- Left half of the insulating box round one live pole of a 600 V breaker. It sees arcs and hot gas.
- Datum: rotor axis at the joint plane; positions as towards line end / towards front.
- Rotor: 30 across, 13 wide. Its 5.8 journals end 8.5 from the joint and hold a live pin.
- Shaft collar: 6.6 across, 10 from the axis, swinging from -27° to +15°, where the housing must stop it.
- Arc stack: 14 x 24, 16.5 wide, centred at 28.2/12.4, tilted 15°. A vent screen, 1 thick and 21.5 high, stands on its line side, flush with its front end.
- Heater foot: 12 x 2.5, its underside at -17.5, ending at -12. Wings 16 wide, from -33 to -27, anchor it. A braid, 7.4 x 4.5, loops from it to the rotor's arm, centred at -25 where it is farthest out.
- Supply strip, 13 x 3: runs centred at -3 and -13.8, joined 19 out. From the lower run it rises at 39.8 and leaves at the line end, centred at 2.5.
- Tie pins, 3 mm: -15.2/12.7 and 31.4/32. Armature pin, 2 mm: -30.3/5.
- Armature: its ears lie 7.7 to 9.2 from the joint, and it rests against the housing at -35.3. Its spring, 3.8 across, lies at height 12, from -35.3 to -28.3.
- A steel link moves 8.8 to 10.3 from the joint.
- The right half brings a roof lip, 1.2 thick and 5 long.
- Gas must leave frontwards, 35 to 41 towards the line end.
- Room for both halves: 21.1 x 77 x 54.9.
- 300,000 a year.

Arc and heat speak for a thermoset, so this half is compression moulded in glass polyester (BMC). It parts on the joint plane with 0.6° of draft, and every room opens towards that plane or the outer face, so it needs no slide.

The arc chamber is 6.75 deep, which leaves 3.75 of side wall. The link takes a 2 mm recess out of that. It then runs 0.3 clear, and 1.75 of wall remains between it and the chamber.

The journal bore is blind. Its 1.7 mm end wall keeps the live pin away from the steel mechanism outside.

The collar passes through a curved slot 7.2 wide, whose upper end stops the opening rotor at +15°.

A groove 5.2 deep under the roof takes the other half's lip, so gas meets a lap and not a straight seam. Its way out is an opening about 5 long at the front, near the line end.

Three 2.5 rivets close the halves, with their heads sunk in the outer faces.

The model, in CadQuery:

```python
"""Pole housing left.

The joint plane is X = 0; Y runs towards the line end and Z towards the front.
The rotor's axis lies at Y 69, Z 22. The half is drawn towards +X and mirrored at the end.
"""

from math import cos, degrees, radians, sin, tan
import cadquery as cq

DRAFT, PLAY = 0.6, 0.1


def turn(point, angle):
    p, a = cq.Vector(point), radians(angle)
    return cq.Vector(p.x * cos(a) - p.y * sin(a), p.x * sin(a) + p.y * cos(a))


FLOOR = 2.7
PAD_Z = 26
POLE_W, POLE_ROOM, POLE_Y, POLE_TOP, LINK_RECESS = 21, 13.5, (38.7, 110.5), 57.5, 2
TIES = [(53.8, 34.7), (100.4, 54)]
POLE_RIVET, POLE_RIVETS = 2.5, [(38.2, 11.5), (98, 13.6), (95.5, 53)]
ROTOR = cq.Vector(69, 22)
ROTOR_R = 15
HUB_D = 6
COLLAR_D = 6.6
CRANK = 10
CRANK_ON = -27
CRANK_OFF = 15
WIPE, REBOUND = 6, 1.5  # the rotor's turn after the tips meet, 3 of it lost in play; the arm's turn past open
ARM_UP = CRANK_OFF - CRANK_ON - WIPE
ARM_Z = (1.5, 7.5)
FIXED_TIP = cq.Vector(6, 7, 1.5)
BRAID_W = 7.4
LINE_T = 3
LINE_R = 2.4
LINE_LOW = 8.2
LINE_PLAY = 0.3
LINE_TOP, LINE_PAD, LOOP_Y, RUNNER_END = ROTOR.y - FIXED_TIP.z - LINE_T / 2, PAD_Z - LINE_T / 2, (88, 108.8), 104
LINE_PATH = [(RUNNER_END, LINE_TOP), (LOOP_Y[0], LINE_TOP), *[(y, LINE_LOW) for y in LOOP_Y], (LOOP_Y[1], LINE_PAD), (128, LINE_PAD)]
CHUTE_TILT, CHUTE_L, CHUTE_H, CHUTE_T = 15, 14, 24, 1.5
CHUTE = ROTOR + turn((30.5, 4.7), CHUTE_TILT)
SCREEN_T, SCREEN_H, OUTLET = 1, 21.5, cq.Vector(104, 50.5)
LIP_T, LIP_L, ROOF_T = 1.2, 5, 2.7
ROOF_PATH = [(56, 31.6), (62.4, 38), *[ROTOR + turn((y, ARM_Z[1] + LIP_T / 2), ARM_UP + REBOUND) for y in (15.7, 33)], (102, 50)]
HEATER_T = 2.5
HEATER_W = 12
HEATER_Y = 23.5
HEATER_Z = 4.5
HEATER_END = 57
WING_W = 16
WING_Y = (36, 42)
ARMATURE = cq.Vector(POLE_Y[0], 27)
ARMATURE_PIN = 2
ARMATURE_SPRING_Z = 34
ARMATURE_T = 1.5
ARMATURE_X = 8.45
ARMATURE_BACK = -5
RETURN_SPRING_L = 7
DOWEL_D = 3
ARMATURE_COIL = (3.8, 0.45)
ARMATURE_ENDS = [cq.Vector(ARMATURE.x + ARMATURE_BACK + y, ARMATURE_SPRING_Z) for y in (0, RETURN_SPRING_L)]


def shifted(before, point, after, amount):
    """Moves a corner so that both its sides shift to the left by amount."""
    along = (point - before).normalized() + (after - point).normalized()
    return point + turn(along, 90) * (2 * amount / along.Length ** 2)


def rounded(corners, x=0, inset=0):
    """Draws a counterclockwise polygon, drawn in by inset; a third number gives a corner its radius."""
    corners = [cq.Vector(c) for c in corners]
    points, bends = [cq.Vector(c.x, c.y) for c in corners], []
    for before, point, after, corner in zip(points[-1:] + points, points, points[1:] + points, corners):
        a, b = (before - point).normalized(), (after - point).normalized()
        tip = shifted(before, point, after, inset)
        if corner.z:
            radius = corner.z - inset if b.cross(a).z > 0 else corner.z + inset
            run, middle = radius * (a + b).Length / (a - b).Length, radius * (2 / (a - b).Length - 1)
            bends.append([tip + a * run, tip + (a + b).normalized() * middle, tip + b * run])
        else:
            bends.append([tip])
    path = cq.Workplane("YZ", origin=(x, 0, 0)).moveTo(bends[0][0].x, bends[0][0].y)
    for i, bend in enumerate(bends):
        if i:
            path = path.lineTo(bend[0].x, bend[0].y)
        if len(bend) > 1:
            path = path.threePointArc(bend[1], bend[2])
    return path.close()


def drafted(corners, amount):
    """Extrudes a polygon with draft, so that it narrows as it goes."""
    ends = [rounded(corners).val(), rounded(corners, amount, amount * tan(radians(DRAFT))).val()]
    return cq.Workplane(obj=cq.Solid.makeLoft(ends, True))


def disc(d, place, amount, taper=DRAFT):
    """Extrudes a disc with draft."""
    p = cq.Vector(place)
    end = d / 2 - amount * tan(radians(taper))
    return cq.Workplane(obj=cq.Solid.makeCone(d / 2, end, amount, cq.Vector(0, p.x, p.y), cq.Vector(1, 0, 0)))


def strip(path, t, r):
    """Lists the corners of a bent strip's section from its middle line."""
    path = [cq.Vector(p) for p in path]
    path = [path[0] * 2 - path[1], *path, path[-1] * 2 - path[-2]]
    right, left = [], []
    for i in range(1, len(path) - 1):
        before, point, after = path[i - 1:i + 2]
        bend = (point - before).cross(after - point).z
        for flank, way in ((right, -1), (left, 1)):
            p = shifted(before, point, after, way * t / 2)
            if i in (1, len(path) - 2):
                radius = 0
            else:
                radius = r if way * bend > 0 else r + t
            flank.append((p.x, p.y, radius))
    return right + left[::-1]


def about(middle, length):
    return middle - length / 2, middle + length / 2


def roof_lip(grow, reach):
    """The right half's lip, which laps under the left half's roof."""
    lip = drafted(strip(ROOF_PATH, LIP_T + 2 * grow, 1 - grow), reach)
    for end in (ROOF_PATH[0], ROOF_PATH[-1]):
        lip = lip.union(disc(LIP_T + 0.2 + 2 * grow, end, reach))
    return lip


def pole_rooms():
    deep, bed = POLE_ROOM / 2, LINE_TOP + LINE_PLAY - 0.07
    y, z = CHUTE_L / 2 + 0.2, CHUTE_H / 2 + 0.2
    z0, z1 = about(HEATER_Z + HEATER_T / 2, HEATER_T + 0.4)
    # rotor and arc chamber; only the tip and its runner lie bare
    rooms = (
        drafted([(ROTOR.x, 21.8), (89.5, 21.8), (89.5, LINE_TOP), (RUNNER_END + 0.5, LINE_TOP), (RUNNER_END + 0.5, 23), (108.6, 28),
                 (108.6, 46), (109.4, 53), (OUTLET.x + 1, 53), *reversed(ROOF_PATH)], deep)
        .union(disc(2 * ROTOR_R + 0.8, ROTOR, deep))
        .union(drafted(strip([(RUNNER_END + 0.5, bed), (LOOP_Y[0], bed), *LINE_PATH[2:]], LINE_T + 2 * LINE_PLAY, LINE_R - LINE_PLAY), deep))
        .union(drafted([(LOOP_Y[1], 8.5), (112, 8.5), (112, LINE_PAD), (LOOP_Y[1], 22)], deep))
    )
    chute_seat = [CHUTE + turn(p, CHUTE_TILT) for p in ((-y, -z), (y, -z), (y, z - SCREEN_H - 0.4), (y + SCREEN_T + PLAY, z - SCREEN_H - 0.4),
                                                       (y + SCREEN_T + PLAY, z), (-y, z))]
    rooms = rooms.union(drafted(chute_seat, deep + CHUTE_T + PLAY))
    braid_room = [(41.2, 6), (HEATER_END - 1, 6), (HEATER_END - 1, 9.5), (64, 9.5), (64, 30), (41.2, 30, 7)]
    rooms = rooms.union(drafted(braid_room, BRAID_W / 2 + 1))
    for (y0, y1), width in (((HEATER_Y, HEATER_END), HEATER_W), (WING_Y, WING_W)):  # the slot that holds the heater
        slot = [(y0 - 0.2, z0), (y1 + 0.2, z0), (y1 + 0.2, z1), (y0 - 0.2, z1)]
        rooms = rooms.union(drafted(slot, width / 2 + 0.25))
    spring = (
        cq.Workplane("XZ", origin=(0, ARMATURE_ENDS[1].x, ARMATURE_SPRING_Z))
        .circle((ARMATURE_COIL[0] + 0.4) / 2)
        .extrude(RETURN_SPRING_L)
    )
    # blind journal: it shuts in the live arm pin
    journal = cq.Workplane("YZ").moveTo(ROTOR.x, ROTOR.y).circle(HUB_D / 2).extrude(POLE_W / 2 - 1.7)
    return rooms.union(spring).union(journal).union(roof_lip(PLAY, LIP_L + 0.2))


half, toe = POLE_W / 2, ARMATURE_ENDS[0].x  # the armature rests against its toe
roof = [ROTOR + turn((y, ARM_Z[1] + ROOF_T), ARM_UP + REBOUND) for y in (36.6, 16.4)]
outline = [(toe, FLOOR), (POLE_Y[1], FLOOR), (POLE_Y[1], OUTLET.y), OUTLET, (OUTLET.x, POLE_TOP), (94, POLE_TOP), *roof,
           (61, roof[1].y), (58, 38.4), (POLE_Y[0], 38.4), (POLE_Y[0], 17), (toe, 14.5)]
housing = drafted(outline, half).union(disc(3 * ARMATURE_PIN, ARMATURE, half)).cut(pole_rooms())

# the lower link and the rivet heads lie in the outer face
outer = cq.Workplane("YZ", origin=(half, 0, 0))
hub = outer.moveTo(ROTOR.x, ROTOR.y).circle((HUB_D + 2.5) / 2).extrude(-LINK_RECESS)
link = (
    rounded([(62, 46), (64, 34), (70, 28), (70, 12.5, 3), (84, 12.5, 3), (84, 37), (80, 48)], half)
    .extrude(-LINK_RECESS)
    .cut(hub)
)
heads = cq.Workplane("YZ", origin=(half, 0, 0)).pushPoints(POLE_RIVETS).circle(POLE_RIVET).extrude(-LINK_RECESS)
housing = housing.cut(link).cut(heads)

# room for the armature's ear
ear = (
    cq.Workplane("YZ", origin=(ARMATURE_X - ARMATURE_T / 2 - 2 * PLAY, 0, 0))
    .moveTo(ARMATURE.x, ARMATURE.y + 4)
    .rect(9, 18)
    .extrude(half)
)
housing = housing.cut(ear)

for d, places in ((DOWEL_D, TIES), (POLE_RIVET, POLE_RIVETS), (ARMATURE_PIN, [ARMATURE])):
    for place in places:
        housing = housing.cut(disc(d + 2 * PLAY, place, half, -DRAFT))

# the slot's upper end stops the opening rotor
stop = CRANK_OFF - degrees(0.3 / CRANK)
middle = (CRANK_ON + stop) / 2
r = (COLLAR_D + 0.6) / 2
start = ROTOR + turn((CRANK + r, 0), CRANK_ON)
swing = (
    cq.Workplane("YZ")
    .moveTo(start.x, start.y)
    .threePointArc(ROTOR + turn((CRANK + r, 0), middle), ROTOR + turn((CRANK + r, 0), stop))
    .threePointArc(ROTOR + turn((CRANK, r), stop), ROTOR + turn((CRANK - r, 0), stop))
    .threePointArc(ROTOR + turn((CRANK - r, 0), middle), ROTOR + turn((CRANK - r, 0), CRANK_ON))
    .threePointArc(ROTOR + turn((CRANK, -r), CRANK_ON), start)
    .close()
    .extrude(half)
)
housing = housing.cut(swing)

result = housing.mirror("YZ")
```
